Inside a belt case, something has to take the threads of a servo motor's four screws and move with the motor while the belt is tensioned. That is this part. Origin: the motor's axis, y up. It lies flat on the case's front wall.

- Four M5 screws on a 90 mm circle, at 45°, stick 8 mm through the wall.
- The motor moves 5 down and 1.5 up, and the part with it.
- The motor goes in and out with its pulley on; the pulley's flanges are 50 across.
- Two M4 x 12 screws, fixed in the wall at (±10, -53.5), must hold the part while the motor is away, and lock it afterwards. They need 6 mm of thread in the wall.
- Two M6 heads, 10 across, stand at (±23.25, -56.75). A 24 mm nut turns round (0, -80).
- The case walls are 41 mm away left, right and above. Two bosses of 5.5 radius stand at (±42.5, -12.5).

The belt pulls with 200 N. 500 a year.

This is a flat shape with threads, so it is laser-cut from S235, then drilled and tapped in a jig and zinc plated. At 6 mm thick, it gives each M5 screw six millimetres of steel thread, and leaves the M4 x 12 screws six in the wall.

The body is a 73 mm disc, which clears the bosses at both ends of travel. Four ears, 12 wide, reach out to the motor's screws. The 56 mm bore lets the 50 mm pulley through.

Below the disc a fork, 34 wide, runs down between the M6 heads with 1.25 mm to spare each side. It ends 60 below the motor's axis. At the motor's lowest position that is still 3 mm above the turning nut.

Two slots in the fork, 4.5 wide and open at the bottom, ride on the M4 screws. They guide the plate over its 6.5 mm of travel, and the same screws clamp it.

The part in FreeCAD (millimetres):

```python
"""Motor nut plate."""

import math
import FreeCAD as App
import Part
from FreeCAD import Vector

CLEARANCE = {3: 3.4, 4: 4.5, 5: 5.5, 6: 6.6}
CENTRES = 80
BELT_SLACK = 5
SLIDE_SCREW = 4
SLIDE_X = 10
SLIDE_Y = 26.5
SLIDE_SCREWS = [(SLIDE_X, SLIDE_Y), (-SLIDE_X, SLIDE_Y)]
NUT_PLATE_D, NUT_PLATE_BORE, NUT_PLATE_T, NUT_PLATE_EAR, NUT_PLATE_R = 73, 56, 6, 12, 3
FORK_W, FORK_END, FORK_R = 34, 20, 1  # FORK_END, like SLIDE_Y, is a height above the turning nut's axis, which lies CENTRES below the motor's
MOTOR_PCD = 90
MOTOR_SCREW = 5
MOTOR_SQUARE = MOTOR_PCD / math.sqrt(2)
Z = Vector(0, 0, 1)


def square(x, y=None, mid=0):
    return [(i * x / 2, mid + j * (y or x) / 2) for i, j in ((1, 1), (-1, 1), (-1, -1), (1, -1))]


def slot(centres, width, angle, x=0, y=0):
    """A solid slot, as thick as the plate, turned by angle about its middle at x, y."""
    c, r = centres / 2, width / 2
    wire = Part.Wire([
        Part.LineSegment(Vector(-c, -r, 0), Vector(c, -r, 0)).toShape(),
        Part.Arc(Vector(c, -r, 0), Vector(c + r, 0, 0), Vector(c, r, 0)).toShape(),
        Part.LineSegment(Vector(c, r, 0), Vector(-c, r, 0)).toShape(),
        Part.Arc(Vector(-c, r, 0), Vector(-c - r, 0, 0), Vector(-c, -r, 0)).toShape(),
    ])
    solid = Part.Face(wire).extrude(Vector(0, 0, NUT_PLATE_T))
    solid.Placement = App.Placement(Vector(x, y, 0), App.Rotation(Z, angle))
    return solid


def upright_edges(shape):
    return [e for e in shape.Edges if abs(e.tangentAt(e.FirstParameter).z) > 0.99]


def nut_plate():
    # the disc's seam is turned down into the fork
    disc = Part.makeCylinder(NUT_PLATE_D / 2, NUT_PLATE_T).rotated(Vector(0, 0, 0), Z, -90)
    ears = [slot(MOTOR_PCD, NUT_PLATE_EAR, angle) for angle in (45, 135)]
    fork = Part.makeBox(FORK_W, CENTRES - FORK_END, NUT_PLATE_T, Vector(-FORK_W / 2, FORK_END - CENTRES, 0))
    plate = disc.multiFuse(ears + [fork]).removeSplitter()

    # corners where the ears and the fork leave the disc
    corners = [e for e in upright_edges(plate)
               if abs(math.hypot(e.CenterOfMass.x, e.CenterOfMass.y) - NUT_PLATE_D / 2) < 1e-4]
    plate = plate.makeFillet(NUT_PLATE_R, corners)

    for x, _ in SLIDE_SCREWS:
        plate = plate.cut(slot(2 * (SLIDE_Y + BELT_SLACK - FORK_END), CLEARANCE[SLIDE_SCREW], 90, x, FORK_END - CENTRES))

    # corners at the open end of the fork
    tips = [e for e in upright_edges(plate) if abs(e.CenterOfMass.y - (FORK_END - CENTRES)) < 1e-4]
    plate = plate.makeFillet(FORK_R, tips)

    return plate.cut(Part.makeCylinder(NUT_PLATE_BORE / 2, NUT_PLATE_T))


plate = nut_plate()
for x, y in square(MOTOR_SQUARE):
    plate = plate.cut(Part.makeCylinder(MOTOR_SCREW / 2, NUT_PLATE_T, Vector(x, y, 0)))

result = plate
Part.show(result)
```
